A small indoor robot backs onto its dock every day and charges through two level contact strips, one above the other; this is one of them. It lies on the flat outer face of a plastic wall 2.5 mm thick. Two slots pass through that wall, each 2.1 mm along the strip and 6.1 mm across it, with their centres 66 mm apart. The other strip's centre line runs 12 mm away, and the two must never touch. A sprung dock contact rubs on the outer face and brings 3 A at 24 V, and a lead is joined to the strip behind the wall. We need 4,000 a year.

The strip must conduct, resist rubbing and hold itself in the wall. I make it a staple of 1 mm brass, laser cut, bent and nickel plated against tarnish.

It is 68 mm long and 6 mm wide, which leaves 6 mm of plastic between the two strips. Its resistance is about 0.7 milliohm, so 3 A heats it by only 6 mW.

The legs go through the slots and are folded inwards behind the wall. The 6 mm tabs clamp the strip without screws, and give the lead a flat place to join. The bends have a 1 mm inside radius, so leg and bend together take 2 mm and fit the 2.1 mm slot. The strip therefore lies flat on the wall, with rounded ends where the dock's contact may slide on.

The model, in FreeCAD:

```python
"""Charging strip, drawn as fitted. Its legs pass through the plastic wall and are folded over behind it.

The wall's outer face is z = 0 and z points into the wall, so the dock's contact rubs at z = -1.
With clinched = False the legs are straight, as they go through the slots.
"""

import math
import FreeCAD as App
import Part
from FreeCAD import Vector

WALL = 2.5  # moulded shells
SHEET = 2  # only flange's default; the strip passes its own thickness, which is also its bends' inside radius
STRIP_SIZE = (68, 6, 1)
STRIP_TAB = 6
X = Vector(1, 0, 0)
Z = Vector(0, 0, 1)


def flange(at, out, up, width, leg, sheet=SHEET):
    """A right-angled bend with its leg. It starts at the middle of an edge, on the face that comes to lie inside."""
    across = out.cross(up)
    start = Vector(*at) - across * (width / 2)

    def point(u, v):
        return start + out * u + up * v

    def arc(radius):
        c = radius * math.sqrt(0.5)
        return Part.Arc(point(0, sheet - radius), point(c, sheet - c), point(radius, sheet)).toShape()

    def line(a, b):
        return Part.LineSegment(point(*a), point(*b)).toShape()

    top = sheet + leg
    edges = [arc(2 * sheet)]
    if leg:
        edges.append(line((2 * sheet, sheet), (2 * sheet, top)))
    edges.append(line((2 * sheet, top), (sheet, top)))
    if leg:
        edges.append(line((sheet, top), (sheet, sheet)))
    edges.append(arc(sheet))
    edges.append(line((0, 0), (0, -sheet)))
    profile = Part.Face(Part.Wire(edges))
    return profile.extrude(across * width)


clinched = True

length, width, thick = STRIP_SIZE
leg = WALL - 2 * thick + (0 if clinched else 0.75 * math.pi * thick + STRIP_TAB)
base = length - 4 * thick
strip = Part.makeBox(base, width, thick, Vector(-base / 2, -width / 2, -thick))
bends = []
for s in (-1, 1):
    bends.append(flange((s * (length / 2 - 2 * thick), 0, 0), X * s, Z, width, leg, thick))
    if clinched:
        bends.append(flange((s * (length / 2 - thick), 0, WALL - thick), Z, X * -s, width, STRIP_TAB, thick))

result = strip.multiFuse(bends).removeSplitter()
Part.show(result)
```
